- Job: closes the top of a drone helicopter's body. Datum: x aft from mid-body, y to the right, z up from the floor.
- Covers x -1,082 to 1,186, between two end fairings. Lies on side flanges at z 1,065.9; the sides meet the deck at y ±207.
- M6 screws with collars for 9.5 mm holes: y ±161, x -1,040, -640, -120, 380, 740 and 1,140.
- Clear a turning pulley: radius 137 about z 945, x -498 to -442.
- Two aerials with M12 studs: x -883 and 544, y -114.
- Access from above to avionics (forward of x -750), engine (x -175 to 160), fuel filler (800, -62; cap 56 mm across, top at z 1,020) and coolant cap (1,120, 70; 36 mm across, top at z 1,048). Fans below x 920 to 1,090 draw 0.86 m³/s.
- Match the left side's 54 mm round notch at (818, -212).
- Downwash 400 Pa, sun, rain, 45 °C. 30 a year.

Downwash of 400 Pa is a light load, so this is a skin and not structure. I heat-form it from ASA, which stands sunlight, over one simple mould; 30 a year would not repay an injection tool. It is 2 mm thick and 406 mm wide, just inside the side planes.

The pulley reaches z 1,082, above the flanges, so a flat sheet won't do. A rounded hump rises to z 1,140 and leaves about 55 mm over the pulley. Its front slopes at 45°, with a 14 mm blend at the crest and 8 mm at the foot, so that the sheet draws without sharp, thinned corners.

Four openings are trimmed after forming, three of them 160 mm wide. The rear one is 592 mm long, for the filler, the coolant cap and the fans: 0.86 m³/s through 0.118 m² is 7.3 m/s. It is 200 mm wide for the caps: at 160 mm the deck would overhang the filler cap by 10 mm and the coolant cap by 8 mm, and the coolant cap could lift only 18 mm. With its edges at y ±100, it clears them by 10 mm and 12 mm. Screw holes, 13 mm aerial holes and the notch are cut in the same trimming.

Round screw holes alone won't do in the heat. In the sun at 45 °C the sheet can reach 70 °C, and it then grows about 10 mm more than the steel frame, while round holes allow about 0.5 mm each way. So only the pair at x -120 is round, and holds the deck in place. The others are slots, 9.5 mm wide and 22 mm long in x, which allow over 6 mm each way; the collars take the screws' load, so the sheet is free to slide. From the round pair it grows about 5.8 mm aft and 4.2 mm forward, so both ends stop 6 mm short of their space, at x -1,076 and 1,180.

The model is in CadQuery.

```python
"""Deck."""

import math

import cadquery as cq

DECK_Z = 1068
DECK_HALF = 207  # where the sides' planes meet the deck
SKIN = 2
PLATE_HALF = DECK_HALF - 4
CREST_R, FOOT_R = 14, 8  # blends on the outside of the hump
NOTCH_X = 818
NOTCH_Y = 212
NOTCH_D = 54
DECK_SCREW_Y = 161
DECK_SCREWS = [(x, s * DECK_SCREW_Y) for x in (-1340, -1120, -1040, -640, -120, 380, 740, 1140, 1220, 1360) for s in (-1, 1)]
COLLAR_HOLE = 9.5
FIXED_X, SLOT_L = -120, 22  # the sheet grows both ways from the round holes at FIXED_X; the other screws have slots
DECK_FROM, DECK_TO = -1076, 1180  # each end 6 short of its space, for growth in the sun
HATCHES = [(-856, -607, 160), (-150, 99, 160), (140, 389, 160), (576, 1168, 200)]  # from, to and width; the last clears the filler and coolant caps
PUCKS, PUCK_HOLE = [(-883, -114), (544, -114)], 13
HUMP_AXIS_Z, HUMP_R, HUMP_X, HUMP_ARC, HUMP_FRONT = 933, 207, -470, 546, -576


def deck_form(inset):
    """The deck, and the hump over the upper pulley."""
    x0, x1 = HUMP_X - 160, HUMP_X + 320
    y0, y1 = [HUMP_R - HUMP_ARC + math.sqrt((HUMP_ARC - inset) ** 2 - (x - HUMP_X) ** 2) for x in (x0, x1)]
    front = cq.Plane(origin=(HUMP_FRONT, 0, DECK_Z), xDir=(0, 1, 0), normal=(1, 0, -1))
    behind_front = cq.Workplane(front).workplane(offset=inset).rect(2000, 2000).extrude(2000)
    above = cq.Workplane("XY", origin=(0, 0, DECK_Z - 15)).rect(2500, 1000).extrude(500)
    hump = (
        cq.Workplane("XY", origin=(0, 0, HUMP_AXIS_Z))
        .moveTo(x0, 0)
        .lineTo(x0, y0)
        .threePointArc((HUMP_X, HUMP_R - inset), (x1, y1))
        .lineTo(x1, 0)
        .close()
        .revolve(360, (0, 0, 0), (1, 0, 0))
        .intersect(behind_front)
        .intersect(above)
        .faces("<(1,0,-1)")
        .edges("not %LINE")
        .fillet(CREST_R - inset)
    )
    top = DECK_Z - inset
    plate = cq.Workplane("XY", origin=(0, 0, top - 20)).rect(2500, 2 * DECK_HALF + 40).extrude(20)
    foot = cq.selectors.BoxSelector((-700, -200, top - 0.1), (-100, 200, top + 0.1))
    return plate.union(hump).edges(foot).fillet(FOOT_R + inset)


def hatch_outlines():
    hatches = cq.Workplane("XY")
    for x0, x1, width in HATCHES:
        hatches = hatches.moveTo((x0 + x1) / 2, 0).rect(x1 - x0, width)
    return hatches.extrude(1400).edges("|Z").fillet(12)


def top_screws(piece):
    """Those of the front end fairing, the deck or the rear end fairing."""
    return [(x, y) for x, y in DECK_SCREWS if piece == ("front" if x < DECK_FROM else "rear" if x > DECK_TO else "deck")]


blank = cq.Workplane("XY", origin=(DECK_FROM, 0, 0)).box(DECK_TO - DECK_FROM, 2 * PLATE_HALF, 1400, centered=(False, True, False))
pucks = cq.Workplane("XY").pushPoints(PUCKS).circle(PUCK_HOLE / 2).extrude(1400)
fixed_holes = (
    cq.Workplane("XY")
    .pushPoints([(x, y) for x, y in top_screws("deck") if x == FIXED_X])
    .circle(COLLAR_HOLE / 2)
    .extrude(1400)
)
slots = (
    cq.Workplane("XY")
    .pushPoints([(x, y) for x, y in top_screws("deck") if x != FIXED_X])
    .slot2D(SLOT_L, COLLAR_HOLE)
    .extrude(1400)
)
notch = cq.Workplane("XY").moveTo(NOTCH_X, -NOTCH_Y).circle(NOTCH_D / 2).extrude(1400)

deck = (
    deck_form(0)
    .cut(deck_form(SKIN))
    .intersect(blank)
    .cut(hatch_outlines())
    .cut(pucks)
    .cut(fixed_holes)
    .cut(slots)
    .cut(notch)
)

result = deck
```
